Each column of our welding positioner stands on two seats, one on each base rail. Design the seat. Datum: the middle foot screw, at the rail's top; "outward" is away from the machine's centreline.

- Rail: tube 80 mm wide with 4 mm walls, its side faces 35 mm outward and 45 mm inward. Its top wall has 17.5 mm holes under the three screws and the dowel, where drill, tap and reamer run out.
- Foot screws: three M16, 90 mm apart along the rail. One 10 mm dowel on the same line, 45 mm from the middle screw, fitted after the columns are aligned.
- Foot plate above: 240 mm along the rail, its outer edge 30 mm outward. The column's side wall stands on it, 40 to 46 mm inward. Between foot plate and seat lies a shim of 0.5 to 1.5 mm, chosen when the columns are aligned.
- The deck ends 121 mm from the middle screw.

Worst load per seat: 2.8 kN of weight, plus 4.1 kN up or down from the drive and 0.33 kN m tilting along the rail. All four seats must end at one height, although the base is welded. We need 600 a year.

The rail's 4 mm wall can't hold an M16 thread, and welding leaves it neither flat nor level. The seat therefore has to bring both the thread and metal to machine away. I use 20 mm S235 plate, laser-cut and welded to the rail. All four seats are then faced in one setting to one height, which leaves a nominal 16 mm and gives the M16 threads one diameter of length.

It is 240 mm long, like the foot plate, and 100 mm wide, from 30 mm outward to 70 mm inward. That puts the column's side wall over solid pad, with 24 mm to spare beyond it. The three threads are tapped after welding, so they stand where the column needs them and not where the weld pulled them.

The dowel hole is reamed to 9.98 mm, to hold the pin, together with the shim and the foot plate once the column is aligned. The corners are cut back 4 mm.

The model, in CadQuery:

```python
"""Column pad, as faced. The origin is the centre of its underside, on the rail's top; +y is outward, and the middle screw stands at y = 20."""

import cadquery as cq

DOWEL_TIGHT = 9.98
FOOT_PLATE_L = 240
FOOT_PLATE_W = 540
PLATE_CORNER = 4
PAD_W, PAD_T = 100, 16
PAD_Y = (FOOT_PLATE_W - PAD_W) / 2
COLUMN_SCREW_Y, COLUMN_SCREW_XS = 240, (-90, 0, 90)
COLUMN_DOWEL_X = 45  # between the screws, where foot plate, shim and pad can be reamed together once the column is aligned
PAD_HOLES = [(x, COLUMN_SCREW_Y - PAD_Y) for x in COLUMN_SCREW_XS]
PAD_DOWEL = (COLUMN_DOWEL_X, COLUMN_SCREW_Y - PAD_Y)

pad = (
    cq.Workplane("XY")
    .box(FOOT_PLATE_L, PAD_W, PAD_T, centered=(True, True, False))
    .edges("|Z")
    .chamfer(PLATE_CORNER)
)
pad = (
    pad.faces(">Z")
    .workplane(origin=(0, 0, PAD_T))
    .pushPoints(PAD_HOLES)
    .hole(16)
)
pad = (
    pad.faces(">Z")
    .workplane(origin=(0, 0, PAD_T))
    .pushPoints([PAD_DOWEL])
    .hole(DOWEL_TIGHT)
)

result = pad
```
